- Purpose: the outline of a dog crate's roof. It carries the mesh, hinges along both long sides, and acts as the spring of a catch at each end.
- Datum: the roof's centre. The long sides' axes are at ±216.5 mm, the end sides' at ±293.5 mm.
- Hinge sleeves, 27.5 mm wide, are centred at 0 and ±274.5 mm along each long side. They close round 4 mm wire with 0.2 mm of play.
- On each end side, two hooks of the end panel snap over at ±77.5 mm. The side must bow up by hand, at about 30 N, and spring back.
- Mesh wires are welded on top; a small rest is welded under the middle of each end.
- Three lengthwise ribs of 4 mm wire are welded on top of the end sides, at 0 and ±108 mm. They rise with a side that is bowed up, and stiffen it.
- Wet use, handled daily.
- 50,000 a year.

Because the end sides must spring, the frame is a single round wire and not a stiff section: 4 mm steel, as the sleeves ask. The force and the set left after many snaps are to be tested.

The wire is bent to a rectangle, 433 x 587 mm on its axis, and butt welded shut on a straight. This leaves no end of the frame's own wire where hands pull the roof up; the ribs' ends there are chamfered, and stop 0.5 mm short of the frame's outer face.

The corner radius is settled by the outer sleeves, which reach to 288.25 mm. With a 6 mm radius the bend begins at 287.5 mm, and the wire is only 0.05 mm off line at the sleeve's edge. With 10 mm it would be 1.2 mm off there, far more than the 0.2 mm of play, and the hinge would bind.

Zinc plating comes after the mesh is welded on.

The part in FreeCAD (millimetres):

```python
"""Roof frame."""

import math

import FreeCAD as App
import Part
from FreeCAD import Vector

FRAME = 4
CORNER = 6
SLEEVE_SPAN = 8.5  # from wire to wire: room for two layers of infill when folded
LENGTH = 587
WALL_X = 225
ROOF_X = WALL_X - SLEEVE_SPAN

width = 2 * ROOF_X
height = LENGTH

x, y = width / 2, height / 2
mx = x - CORNER * (1 - math.sqrt(0.5))  # middle of the corner arcs
my = y - CORNER * (1 - math.sqrt(0.5))
path = Part.Wire([
    Part.LineSegment(Vector(x - CORNER, y, 0), Vector(-x + CORNER, y, 0)).toShape(),
    Part.Arc(Vector(-x + CORNER, y, 0), Vector(-mx, my, 0), Vector(-x, y - CORNER, 0)).toShape(),
    Part.LineSegment(Vector(-x, y - CORNER, 0), Vector(-x, -y + CORNER, 0)).toShape(),
    Part.Arc(Vector(-x, -y + CORNER, 0), Vector(-mx, -my, 0), Vector(-x + CORNER, -y, 0)).toShape(),
    Part.LineSegment(Vector(-x + CORNER, -y, 0), Vector(x - CORNER, -y, 0)).toShape(),
    Part.Arc(Vector(x - CORNER, -y, 0), Vector(mx, -my, 0), Vector(x, -y + CORNER, 0)).toShape(),
    Part.LineSegment(Vector(x, -y + CORNER, 0), Vector(x, y - CORNER, 0)).toShape(),
    Part.Arc(Vector(x, y - CORNER, 0), Vector(mx, my, 0), Vector(x - CORNER, y, 0)).toShape(),
])

profile = Part.Wire(Part.makeCircle(FRAME / 2, Vector(x - CORNER, y, 0), Vector(1, 0, 0)))
result = path.makePipeShell([profile], True, False)
Part.show(result)
```
